- Dust and fingers must stay out of the bearings at both ends of a breaker's main shaft. One cap closes the hole over each, so 4,000 are needed a year.
- The hole is 47.5 mm wide, in a painted steel side plate 3 mm thick.
- Measured inward from the plate's outer face: the 25 mm shaft ends at 3 mm, and the bearing's face lies at 6 mm. At one end a retaining ring on the shaft, 33 mm across, begins at 4.8 mm. Behind the plate the room is 51 mm wide.
- The shaft turns by 42 degrees and must not touch the cap.
- Outside, the cap may stand out by up to 10 mm.
- It is fitted by hand, without tools, once the shaft is in place, and has to stay in through the jolts of 10,000 operations.

A moulded cap that snaps into the plate needs no screws or threads. Its 52 mm head covers the hole's edge by 2.25 mm all round and is 2 mm thick.

Behind the head, three crossing slots of 4 mm divide a skirt of 47.3 mm into six fingers. Each has a barb that catches behind the plate, 0.45 mm beyond the hole's edge. The fingers are about 1.5 mm thick at the root and very short, so passing the hole strains them by roughly 1.5 x 1.5 x 0.45 / 3.5² = 8%. That calls for a soft, tough plastic, hence HDPE; a stiff one such as ABS could crack.

The fingers end 5.6 mm behind the plate's outer face, 0.4 mm short of the bearing. Inside they leave 44 mm free for the shaft and its retaining ring. In the mould, two slides form the barbs.

The part in OpenSCAD (millimetres):

```openscad
// Shaft cap.

$fn = 180;

SHEET = 3;
BEARING_D = 47;
BEARING_HOLE = BEARING_D + 0.5;
CAP_D = 52;
CAP_T = 2;
CAP_WALL = 1.4;
CAP_SLOT = 4;
CAP_SLOTS = [0, 60, 120];

skirt = BEARING_HOLE / 2 - 0.1;
wall = CAP_WALL;
barb = 0.55;
rim_r = 1.5;   // rounding of the top edge
root_r = 0.6;  // fillet inside the skirt, under the disc
eps = 0.01;

function arc(c, r, from, to, steps = 24) =
    [for (i = [0 : steps]) let (a = from + (to - from) * i / steps)
        c + r * [cos(a), sin(a)]];

module disc() {
    rotate_extrude()
        polygon(concat(
            [[0, 0], [CAP_D / 2, 0]],
            arc([CAP_D / 2 - rim_r, CAP_T - rim_r], rim_r, 0, 90),
            [[0, CAP_T]]
        ));
}

module skirt_ring() {
    // the inner wall leans by 0.1 over its height
    lean = atan(0.1 / (SHEET + 2.6));
    root_x = skirt - wall - 0.1 + root_r * (tan(lean) - 1 / cos(lean));

    rotate_extrude()
        polygon(concat(
            [[skirt, eps],
             [skirt, -SHEET - 0.1],
             [skirt + barb, -SHEET - 0.3],
             [skirt + barb, -SHEET - 0.8],
             [skirt - 0.4, -SHEET - 2.6],
             [skirt - wall, -SHEET - 2.6]],
            arc([root_x, -root_r], root_r, lean, 90),
            [[root_x, eps]]
        ));
}

union() {
    disc();
    difference() {
        skirt_ring();
        for (angle = CAP_SLOTS)  // six fingers
            rotate([0, 0, angle])
                translate([-CAP_D / 2, -CAP_SLOT / 2, -2 * SHEET])
                    cube([CAP_D, CAP_SLOT, 2 * SHEET + 1]);
    }
}
```
